Job: the first reduction after the motor in a small actuator, running free on a fixed 1.5 mm h6 steel pin at 3,100 rpm, in grease.

Heights are from the boss the gear rests on, which is 3.6 mm across.

- Driver: 10 teeth, module 0.3, shift +0.4, 9.0 mm away, from −0.3 to 1.5 mm. Reduction 5:1. Tooth force 1.5 N at stall.
- Driven wheel: 49 teeth, module 0.3, shift +0.3, 9.2 mm away, from 1.45 to 2.95 mm with its float. Reduction 49:11. Tooth force 6.8 N.
- Another gear on the same pin begins at 3.3 mm. The gears on this pin share 0.2 mm of end float.

Pressure angle is 20°. The air is damp and warm, up to 60 °C outside the case. Quantity: 10,000 a year.

Two meshes on one pin call for a compound gear. The ratios and centres give a 50-tooth wheel with shift −0.4, and an 11-tooth pinion with shift +0.4.

Loads are small but speed is high, so I choose acetal. It slides well on a steel pin and swells little in damp. Moulding makes both rings of teeth and the bore at once, in the same half of the mould, so they stay concentric.

The wheel is 1 mm thick. Lifted by the full float it reaches 1.2 mm, still 0.25 mm under the driven wheel. The whole gear is 3.2 mm high, so its pinion spans that wheel's face. The bore is 1.54 mm, since more play would show up as lost motion. About 0.6 mm of plastic remains under the pinion's roots.

The gate sits in a dimple 0.3 mm deep under the wheel, outside the boss, so its torn stub cannot rub.

CAD program (build123d, mm):

```python
"""First gear."""

import math
from build123d import *

BASED = (Align.CENTER, Align.CENTER, Align.MIN)
STAGES = (
    (0.3, 10, 0.4, 50, -0.4),
    (0.3, 11, 0.4, 49, 0.3),
    (0.4, 10, 0.4, 35, 0.12),
    (0.5, 11, 0.3, 32, 0.24),
)
PRESSURE_ANGLE, TOOTH_THINNING, WHEEL_THINNING = 20, 0.02, 0.06
FLANK_DEPTH = 2.05
PINION_DEPTH = 2.3
WHEEL_DEPTH = 2.4
PIN_D = 1.5
GEAR_BORE = PIN_D + 0.04  # formed on a ground core pin; more play would show as backlash at the actuator's output
FIRST_WHEEL = 1
FIRST_H = 3.2
GATE_DIMPLE_D = 1.6
FIRST_GATE = (3.2, 0.3)


def polar(radius, degrees):
    return Vector(radius * math.cos(math.radians(degrees)), radius * math.sin(math.radians(degrees)))


def tip_radius(module, teeth, shift):
    return module * (teeth / 2 + 1 + shift)


def toothed(module, teeth, shift, thinning, depth, turn=0):
    """Outline of an involute gear with round roots; a tooth points along turn."""
    alpha = math.radians(PRESSURE_ANGLE)
    base, tip = module * teeth / 2 * math.cos(alpha), tip_radius(module, teeth, shift)
    root = tip - depth * module
    foot = max(base, tip - FLANK_DEPTH * module)
    flank = foot + 0.4 * (tip - foot)
    thickness = module * (math.pi / 2 + 2 * shift * math.tan(alpha)) - thinning

    def half(radius):
        roll = math.acos(base / radius)
        return math.degrees(thickness / (module * teeth) + math.tan(alpha) - alpha - math.tan(roll) + roll)

    pitch = 360 / teeth
    with BuildLine(mode=Mode.PRIVATE) as tooth:
        ThreePointArc(*(polar(r, -half(r)) for r in (foot, flank, tip)))
        ThreePointArc(polar(tip, -half(tip)), polar(tip, 0), polar(tip, half(tip)))
        ThreePointArc(*(polar(r, half(r)) for r in (tip, flank, foot)))
        ThreePointArc(polar(foot, half(foot)), polar(root, pitch / 2), polar(foot, pitch - half(foot)))
    with BuildSketch(mode=Mode.PRIVATE) as outline:
        make_face([edge.rotate(Axis.Z, turn + k * pitch) for k in range(teeth) for edge in tooth.edges()])
    return outline.sketch


def pinion_of(stage, depth=PINION_DEPTH):
    return toothed(*STAGES[stage][:3], TOOTH_THINNING, depth)


def wheel_of(stage):
    """A wheel, with a gap toward -x."""
    module, _, _, teeth, shift = STAGES[stage]
    return toothed(module, teeth, shift, WHEEL_THINNING, WHEEL_DEPTH, 180 + 180 / teeth)


def gate_dimple(gate, face=0, way=1):
    """The hollow in which a gear's gate is torn off; it goes from the face at that height up or down into the gear."""
    radius, depth = gate
    with BuildPart(mode=Mode.PRIVATE) as dimple:
        with BuildSketch(Plane(origin=(radius, 0, face), z_dir=(0, 0, way))):
            Circle(GATE_DIMPLE_D / 2)
        extrude(amount=depth, taper=15)
    return dimple.part


with BuildPart() as gear:
    extrude(wheel_of(0), FIRST_WHEEL)
    extrude(pinion_of(1), FIRST_H)
    Cylinder(GEAR_BORE / 2, FIRST_H, align=BASED, mode=Mode.SUBTRACT)
    add(gate_dimple(FIRST_GATE), mode=Mode.SUBTRACT)

result = gear.part
```
